The hydraulic counterbalance of a robot arm needs an end plate that closes its housing, carries its cylinder and joins its oil spaces. The datum is the cylinder axis on the housing's face, x across, y along the longer side, z outward.

- **Housing:** a flat face of 216 x 274 mm with bevelled corners; M10 threads at x ±88, y 0 and ±52, and at x ±52, y ±118.
- **Cylinder tube:** 80 outside, 60 bore, welded on from inside.
- **Rod gland:** from outside, spigot 56 and 17 long, six M8 on an 80 circle.
- **Two accumulators:** inside at y ±84, M20x1.5, 14 mm of thread.
- **Fill coupling, burst plug, pressure gauge:** M16x1.5, 12 mm of thread, reachable from outside.

Oil pressure reaches 310 bar and pushes the plate outward on the ring between the 60 mm bore and the 36 mm rod. 300 a year.

At 310 bar the oil pushes with 31 MPa x 1,810 mm² = 56 kN, or 5.6 kN for each of the ten M10 screws. A flat S355 plate takes this and welds well to the tube. It is plasma cut to the housing's outline, then drilled and spot-faced.

The thickness of 38.1 mm comes from the oil ways. An accumulator's thread enters from inside and the gauge's from outside at the same place, and both must meet an 8 mm oil way between them.

The two oil ways are drilled from the short edges to the space behind the gland. Their outer ends take the fill coupling and the burst plug, so no hole needs a separate stopper.

A recess 4 mm deep centres the tube for welding. The 56 mm gland seat is bored afterwards, in line with the tube, because welding would pull a finished seat out of true.

The part in FreeCAD (millimetres):

```python
"""Balancer head."""

import math
import FreeCAD as App
import Part
from FreeCAD import Vector


def polar(radius, angle):
    return radius * math.cos(math.radians(angle)), radius * math.sin(math.radians(angle))


def ring(pitch_d, count):
    return [polar(pitch_d / 2, 360 * k / count) for k in range(count)]


def grid(us, vs):
    return [(u, v) for u in us for v in vs]


MIDDLE = [(0, 0)]
PITCH = {3: 0.5, 4: 0.7, 5: 0.8, 6: 1, 8: 1.25, 10: 1.5, 12: 1.75, 16: 2, 20: 2.5, 24: 3}
CLEAR = {3: 3.4, 4: 4.5, 5: 5.5, 6: 6.6, 8: 9, 10: 11, 12: 13.5, 16: 17.5, 20: 22, 24: 26}
HEAD_T = 38.1  # the plate's thickness; the robot's moving arm clears the plate even with its end stop's buffer pressed in
BARREL_D = 80
BARREL_SEAT = 4
OIL_WAY = 16
GLAND_D = 56
GLAND_SCREWS = ring(80, 6)
SPOT_FACE = 0.5
EDGE_PORT = 135
ACCUMULATORS, HEAD_SCREWS = grid((0,), (-84, 84)), grid((-88, 88), (-52, 0, 52)) + grid((-52, 52), (-118, 118))


def octagon(w, h, cut_w, cut_h):
    half = [(w / 2, cut_h - h / 2), (w / 2, h / 2 - cut_h), (w / 2 - cut_w, h / 2), (cut_w - w / 2, h / 2)]
    points = [Vector(u, v, 0) for u, v in half + [(-u, -v) for u, v in half]]
    return Part.Face(Part.makePolygon(points + points[:1]))


def sunk(shape, axis, points, a, b, tool):
    """Cuts a tool that stands on the origin along z, at each point, from level a toward b."""
    if axis == "z":
        angle = 0 if b > a else 180
    else:
        angle = -90 if b > a else 90
    turn = App.Rotation(Vector(1, 0, 0), angle)
    for u, v in points:
        base = Vector(u, v, a) if axis == "z" else Vector(u, a, v)
        shape = shape.cut(tool.transformed(App.Placement(base, turn).toMatrix()))
    return shape


def drilled(shape, axis, points, d, a, b):
    return sunk(shape, axis, points, a, b, Part.makeCylinder(d / 2, abs(b - a)))


def tapped(shape, axis, points, m, a, b, blind=True, pitch=None):
    """A blind one is drilled three pitches deeper."""
    deep, p = abs(b - a), pitch or PITCH[m]
    shape = sunk(shape, axis, points, a, b, Part.makeCylinder(m / 2, deep))
    if blind:
        core = round(m - p + 0.01, 1)
        shape = sunk(shape, axis, points, a, b, Part.makeCylinder(core / 2, deep + 3 * p))
    return shape


def faced(shape, axis, points, d, a, b):
    """A round cut with a flat floor at b: a machined face, spot face, counterbore or clearance bore."""
    return drilled(shape, axis, points, d, a, b)


def bored(shape, axis, points, d, a, b, lead):
    """An H7 seat with a lead-in."""
    shape = sunk(shape, axis, points, a, b, Part.makeCone(d / 2 + lead, d / 2, lead))
    return drilled(shape, axis, points, d, a, b)


w, h, cut_w, cut_h = 216, 274, 44, 66  # the plate's outline: size across x and y, bevels

head = octagon(w, h, cut_w, cut_h).extrude(Vector(0, 0, HEAD_T))
head = head.makeFillet(30, [e for e in head.Edges if e.BoundBox.ZLength > HEAD_T / 2])
head = faced(head, "z", MIDDLE, BARREL_D + 0.2, 0, BARREL_SEAT)
head = bored(head, "z", MIDDLE, GLAND_D, HEAD_T, BARREL_SEAT - 1, lead=1.5)  # gland and oil gallery
head = tapped(head, "z", GLAND_SCREWS, 8, HEAD_T, HEAD_T - 16)
head = faced(head, "z", ACCUMULATORS, 32, 0, SPOT_FACE)  # ports to ISO 9974-1
head = tapped(head, "z", ACCUMULATORS, 20, SPOT_FACE, 15.5, pitch=1.5)
head = faced(head, "z", ACCUMULATORS[:1], 28, HEAD_T, HEAD_T - SPOT_FACE)
head = tapped(head, "z", ACCUMULATORS[:1], 16, HEAD_T - SPOT_FACE, 20, blind=False, pitch=1.5)
head = drilled(head, "z", HEAD_SCREWS, CLEAR[10], 0, HEAD_T)
for side in (-1, 1):  # oil ways from the accumulators to the gallery
    head = faced(head, "y", [(0, OIL_WAY)], 28, side * h / 2, side * EDGE_PORT)
    head = tapped(head, "y", [(0, OIL_WAY)], 16, side * EDGE_PORT, side * (EDGE_PORT - 14), pitch=1.5)
    head = drilled(head, "y", [(0, OIL_WAY)], 8, side * (EDGE_PORT - 18), side * 26)

result = head.removeSplitter()
Part.show(result)
```
